A plate is wanted to carry the control head over the rear half of an open bath and to roof that half.

Datum: centre of the bath's rim, on its top face; x right, y rearward, in mm. The flat rim is 200.8 wide and ends at y 175.4; its opening is 146 wide. A loose lid ends at y -7.

Through the plate pass:
- M4 rim screws: (±91, 88), (±91, 128)
- M4 motor screws: (-18, 88), (30, 88)
- M10 heater glands: (-20, 129), (32, 129)
- M8 sensor glands: (12, 112), (34.5, 108.7)
- 14.3 pump column, joined to the plate: (6, 88)
- 9.5 pump tubes, also joined: (29, 71), (61, 105)
- thermometer grommet for a 14 hole, 1.5 panel: (-10, 7)
- cable with plug, needing 13: (-85, 159)

Allow 5 kg of head. Steam and glycol below, up to 120 °C. 1,500 a year.

Steam below and permanent joints to the pump's pipes call for 304, which welds and doesn't rust. So many holes in one flat face suit laser cutting.

The grommet sets the sheet at about 1.5 mm; I use 1.52 mm. With 50 N at the middle of the 146 mm opening, the weakest section through the holes sees about 50 × 146 / 4 / 62 mm³ = 29 MPa, and the plate sags about 0.3 mm.

The plate runs from y -6, 1 mm behind the lid, to y 174, just inside the rim's rear edge.

Both sides are folded down into lips 8 mm high. They stand outside the rim with about 0.6 mm of play each side, so the head finds its place before the screws go in.

Column and tube holes are only 0.1 to 0.2 mm over size, for close welds. Screw holes are 4.5 mm, and the gland holes have 0.5 mm of play.

The part in CadQuery (millimetres):

```python
"""Bridge. x and y are the brief's; z = 0 is the plate's top face, 1.52 above the rim's."""

import math
import cadquery as cq

THICK = 1.52
CLEAR = {3: 3.4, 4: 4.5, 5: 5.5, 6: 6.6}  # clearance holes
DEPTH = 350
BRIDGE_W, BRIDGE_FRONT, BRIDGE_LIP = 205, -6, 8
COLLAR = (-10, 7)
RIM_SCREWS = [(x, y) for x in (-91, 91) for y in (88, 128)]
LINK = (-85, 159)
LINK_D = 13
PUMP_X = 6
PUMP_Y = 88
MOTOR_SPAN = 48
MOTOR_POSTS = [(PUMP_X + s * MOTOR_SPAN / 2, PUMP_Y) for s in (-1, 1)]
HEATER_D = 6.5
HEATER_R = 41
HEATER_SPAN = 52
HEATER_LEGS = [(PUMP_X + s * HEATER_SPAN / 2, PUMP_Y + HEATER_R) for s in (-1, 1)]
PROBE = (12, 112)
BULB_D = 5
BULB_ANGLE = 36
BULB_R = HEATER_R - (HEATER_D + BULB_D) / 2
BULB = (
    PUMP_X + BULB_R * math.cos(math.radians(BULB_ANGLE)),
    PUMP_Y + BULB_R * math.sin(math.radians(BULB_ANGLE)),
)
SUPPLY = (29, 71)
RETURN = (61, 105)


def pierce_deck(deck):
    """Holes for the rim and motor screws and for the glands of heater and sensors."""
    return (
        deck.pushPoints(RIM_SCREWS + MOTOR_POSTS).hole(CLEAR[4])
        .pushPoints(HEATER_LEGS).hole(10.5)
        .pushPoints([PROBE, BULB]).hole(8.5)
    )


length = DEPTH / 2 - 1 - BRIDGE_FRONT
base = (0, BRIDGE_FRONT, -BRIDGE_LIP)

# deck with a lip bent down along both sides
inside = (
    cq.Workplane("XY", origin=base)
    .box(BRIDGE_W - 2 * THICK, length, BRIDGE_LIP - THICK, centered=(True, False, False))
    .edges("|Y and >Z").fillet(THICK)
)
bridge = (
    cq.Workplane("XY", origin=base)
    .box(BRIDGE_W, length, BRIDGE_LIP, centered=(True, False, False))
    .edges("|Y and >Z").fillet(2 * THICK)
    .cut(inside)
)

bridge = pierce_deck(bridge.faces(">Z").workplane(origin=(0, 0, 0)))
bridge = (
    bridge.pushPoints([(PUMP_X, PUMP_Y)]).hole(14.4)
    .pushPoints([SUPPLY, RETURN]).hole(9.7)
    .pushPoints([COLLAR]).hole(14)
    .pushPoints([LINK]).hole(LINK_D)
)

result = bridge
```
